A turning deck for heavy racks needs ribs toward its two long flanks. Each runs from the hub outward, 15 degrees off the deck's cross axis.

From the turning axis: the hub is 20 mm high and has a flat, 51 mm wide, 95 mm out. A seat ring lies under the ribs, level with the hub's underside, as far as 290 mm. The rim's inner face is 478 mm out, measured along the cross axis. A 3 mm steel deck plate is welded on top, level with the hub's top. A plastic guard, 1.5 mm below the seat's upper face, reaches out to 425 mm and must not be touched by the loaded deck.

A screw key, needing a 16 mm passage, comes down near the rim, 11.4 mm to one side of the radial line. The worst load is 2.94 kN on the rim at the rib's end. 2,000 a year.

Between the seat and the deck plate there is 20 mm of height, so strength must come from width. The rim load acts 206 mm beyond the seat's edge and makes 607 Nm. A 20 × 20 mm section alone would reach 455 MPa. Welded to the deck plate, with about 100 mm of it helping, it sees some 250 MPa, below the 345 MPa yield of S355 at this thickness.

The rib is laser-cut from 20 mm plate. It is full height as far as the seat reaches, then its underside rises 12 mm to an 8 mm tip. The moment falls off there, and at the guard's edge the gap grows from 1.5 to over 9 mm, room for the deck to bend.

It stands 9 mm aside from the radial line, away from the key; on the line it would block the passage. The 400 mm length brings its nearer corner to the rim, and weld fills the slight wedge at the other.

CAD program (CadQuery, mm):

```python
"""Short rib; x runs outward from the hub's flat, 95 mm from the turning axis, and y up from the hub's underside."""

import math
import cadquery as cq


def sin(angle):
    return math.sin(math.radians(angle))


def cos(angle):
    return math.cos(math.radians(angle))


NOTCH_START = 15
DECK_X = 481
DECK_RIM_T = 3
RIB_H, RIB_TIP, RIB_T, RIB_ASIDE = 20, 8, 20, 9                  # the rib stands aside for the screw key
HUB_APOTHEM = 95
SEAT_RADII = (252, 290)


def rib_length(angle, aside=0):
    """From the hub to where the rib's nearer corner meets the rim's straight side; angle is to the right of the nose."""
    rim_x = DECK_X - DECK_RIM_T
    reached = [(rim_x - (side * RIB_T / 2 + aside) * cos(angle)) / sin(angle) for side in (-1, 1)]
    return min(reached) - HUB_APOTHEM


length = rib_length(90 - NOTCH_START, -RIB_ASIDE)

plate = (
    cq.Workplane("XY")
    .polyline([(0, 0), (SEAT_RADII[1] - HUB_APOTHEM, 0), (length, RIB_H - RIB_TIP), (length, RIB_H), (0, RIB_H)])
    .close()
    .extrude(RIB_T)
)

result = plate
```
